Two of these pieces clamp a small gearmotor between them in a walking toy and tie it to the body. Datum: the motor's output shaft; x forward, z up, in mm.

- Gearbox side: flat, x -25.8 to 11.2, 22.4 high. Shaft 5.4 mm at (0, 0); M3 screws at (-20.6, ±8.75); a 4 mm nub, 2 high, at (-11.2, 0).
- The motor must come out to the rear of the finished toy with only its screws slackened. Outside each cheek a drive shaft holds the flats of the motor's shaft in a fork, which lets them out rearward only when it is turned level.
- Bottom plate: 3 mm thick, top face at z = -16.25, with slots 8.15 mm long centred at x = -19 and 4.
- Deck: underside at z = 15.5.
- A handle prong, 3 mm thick, comes down at x = 0 to z = 8.5.
- A 3 mm shelf with its top face at z = -5.5 slides in from the front as far as x = 7. It carries 65 g centred at x = 44.5 and needs support from above.
- Stall torque 0.12 N m. Yearly need: 4,000.

Getting the motor out rearward decides this shape. The shaft slot, 6 mm high, and the two screw slots, 3.4 mm high, all run out through the rear edge. The nub leaves along the shaft slot. The slot mouths are chamfered 0.5 mm for the way back in.

All features are seen from one side, so the cheek is laser-cut from 3 mm MDF. The body fills the height from bottom plate to deck. Two 8 mm tabs drop into the plate's slots, and a 3.25 mm slot from the top edge takes the handle prong with 0.3 mm to spare below it.

At the front a 3.25 mm halving reaches back to x = 7 for the shelf. Above it an arm runs on to x = 48, tapering from 13 to 3.5 mm, which gives 35.5 mm of edge to glue the shelf to. The battery load is 0.64 N at 32 mm from the arm's root, or 20 N mm, which is very little for a section 13 mm high.

The part in build123d (millimetres):

```python
"""Motor cheek. Mates with the TT gearmotor's side: two M3 screws 17.5 apart, the nub and the shaft.

Their slots are open to the rear: with the screws slack and the forks level, the motor slides out of the built robot.

Drawn flat about the motor's shaft: X is forward, Y here is the toy's z, and the middle of the board is at Z = 0."""

from build123d import *

BOARD = 3  # the thinnest stock MDF
BOARD_TOL = 0.2  # MDF to 6 mm is sold this much over or under its thickness (EN 622-1)
BOARD_FIT = BOARD_TOL + 0.05  # a slot that takes a board is this much over the board's thickness
SLOT = BOARD + BOARD_FIT
PLAY = 0.3  # between pieces that must not meet
LEAD_IN = 0.5
LOWER_PIVOT = (65.5, -13)
LINK_W = 12.5
PLATE_BOTTOM = LOWER_PIVOT[1] - LINK_W / 2
DECK_Z = 17  # to the middle of the board
BOTTOM_Z = PLATE_BOTTOM + BOARD / 2
BOTTOM_ARM_W = 25
PRONG_END = 8.5
CHEEK_X = (-26, BOTTOM_ARM_W / 2)
CHEEK_TABS = (-19, 4)
CHEEK_TAB_W = 8
CHEEK_SHAFT_SLOT = 6
ARM_END, ARM_ROOT_H, ARM_END_H = 48, 13, 3.5  # the arm that reaches forward over the battery shelf
SHELF_Z = -7  # to the middle of the board
SHELF_SEAT = 7  # where its halvings meet those of the cheeks
MOUNT_HOLES = [(-20.6, 8.75), (-20.6, -8.75)]
SCREW_HOLE = 3.4


def board(outline, thickness=BOARD):
    """A piece cut from the board."""
    with BuildPart() as piece:
        extrude(outline.sketch, thickness / 2, both=True)
    return piece.part


top, foot, shelf_top = DECK_Z - BOARD / 2, PLATE_BOTTOM + BOARD, SHELF_Z + BOARD / 2
with BuildSketch() as outline:
    with Locations((CHEEK_X[0], foot)):
        Rectangle(CHEEK_X[1] - CHEEK_X[0], top - foot, align=Align.MIN)
    with Locations(*[(x, BOTTOM_Z) for x in CHEEK_TABS]):
        Rectangle(CHEEK_TAB_W, BOARD)
    chamfer(outline.vertices().group_by(Axis.Y)[0], LEAD_IN)
    Polygon((CHEEK_X[1], shelf_top), (ARM_END, shelf_top), (ARM_END, shelf_top + ARM_END_H), (CHEEK_X[1], shelf_top + ARM_ROOT_H), align=None)
    with Locations((SHELF_SEAT, shelf_top)):
        Rectangle(ARM_END, SLOT, align=(Align.MIN, Align.MAX), mode=Mode.SUBTRACT)  # halving for the shelf
    with Locations((0, top)):
        Rectangle(SLOT, 2 * (top - PRONG_END + PLAY), mode=Mode.SUBTRACT)  # for the handle's prong
    for (x, z), width in [((0, 0), CHEEK_SHAFT_SLOT), *[(hole, SCREW_HOLE) for hole in MOUNT_HOLES]]:
        with Locations((x, z)):
            Circle(width / 2, mode=Mode.SUBTRACT)
            Rectangle(x - CHEEK_X[0], width, align=(Align.MAX, Align.CENTER), mode=Mode.SUBTRACT)
    chamfer([v for v in outline.vertices().group_by(Axis.X)[0] if foot + LEAD_IN < v.Y < top - LEAD_IN], LEAD_IN)

result = board(outline)
```
